In a wheel motor with its rotor outside, this ring holds 20 magnet arcs, closes their magnetic circuit and carries a bonded rubber tyre, with 9 N m of peak torque; 10,000 a year. Measured from the wheel's middle, the magnets run from -13 to 13 mm with their backs at radius 41 mm, and give a mean field of about 0.8 T over poles 12 mm wide. Two covers close the ends at ±14.5 mm: each has a lip of 98.05 mm bore that reaches 2.2 mm over the outside, a 3 mm flange with six M3 × 8 countersunk screws on a 92 mm circle, and an 84 × 1 mm O-ring inside the screws.

The magnets need iron behind them, so the ring is S235 tube, turned and zinc plated. Both lip seats and the magnet bore are cut in one chucking, which keeps the air gap even.

It is 98 mm outside and 82 mm inside. The 8 mm wall at the ends has room for the O-ring groove, 1.5 mm wide and 0.8 mm deep, and the M3 threads beside it. The 1 mm cord is squeezed by a fifth.

Flux alone needs far less. Half a pole, 6 mm at 0.8 T, gives 1.4 T in 3.5 mm of steel. So a waist 9 mm wide is turned down to 89 mm, which saves about 90 g of steel and locks the rubber sideways. The screw holes are 8.5 mm deep and stop 1.5 mm short of it.

At one end the bore steps in to 80 mm. Each magnet is pushed against this shoulder, so all 20 line up without a jig.

The part in OpenSCAD (millimetres):

```openscad
// Rotor ring.

$fn = 96;

RING_OD = 98;
RING_ID = 82;
RING_L = 29;  // its ends are as thick as O-ring and screws need
RING_CHAMFER = 0.3;
WAIST_D = 89;  // between the screws only the 3.5 that carry the flux are left; the tyre fills the groove
WAIST_W = 9;
MAGNET_STEP_D = 80;  // the shoulder that the magnets are set against
ORING_CIRCLE = 85.4;
ORING_GROOVE_W = 1.5;
ORING_GROOVE_DEPTH = 0.8;
SCREWS = 6;
SCREW_CIRCLE = 92;
M3 = 3;
M3_PITCH = 0.5;
M3_THREAD_DEPTH = 6.5;
M3_DRILL_DEPTH = 8.5;
SHEET_T = 0.5;
SHEETS = 52;
STACK_L = SHEETS * SHEET_T;
FLANGE_Z = RING_L / 2;

out = RING_OD / 2;
bore = RING_ID / 2;
step = MAGNET_STEP_D / 2;
eps = 0.01;

module section() {
    c = RING_CHAMFER;
    difference() {
        polygon([
            [step, -FLANGE_Z],
            [out - c, -FLANGE_Z], [out, -FLANGE_Z + c],
            [out, FLANGE_Z - c], [out - c, FLANGE_Z],
            [bore + c, FLANGE_Z], [bore, FLANGE_Z - c],
            [bore, -STACK_L / 2],
            [step, -STACK_L / 2]
        ]);
        translate([WAIST_D / 2, -WAIST_W / 2])
            square([RING_OD - WAIST_D, WAIST_W]);
        for (z = [-FLANGE_Z, FLANGE_Z])
            translate([ORING_CIRCLE / 2, z])
                square([ORING_GROOVE_W, 2 * ORING_GROOVE_DEPTH], center = true);
    }
}

// Tapped hole, going down from z = 0
module screw_hole() {
    translate([0, 0, -M3_DRILL_DEPTH])
        cylinder(d = M3 - M3_PITCH, h = M3_DRILL_DEPTH + eps);
    translate([0, 0, -M3_THREAD_DEPTH])
        cylinder(d = M3, h = M3_THREAD_DEPTH + eps);
}

difference() {
    rotate_extrude($fn = 360) section();
    for (side = [0, 1], i = [0 : SCREWS - 1])
        mirror([0, 0, side])
            rotate([0, 0, i * 360 / SCREWS])
                translate([SCREW_CIRCLE / 2, 0, FLANGE_Z])
                    screw_hole();
}
```
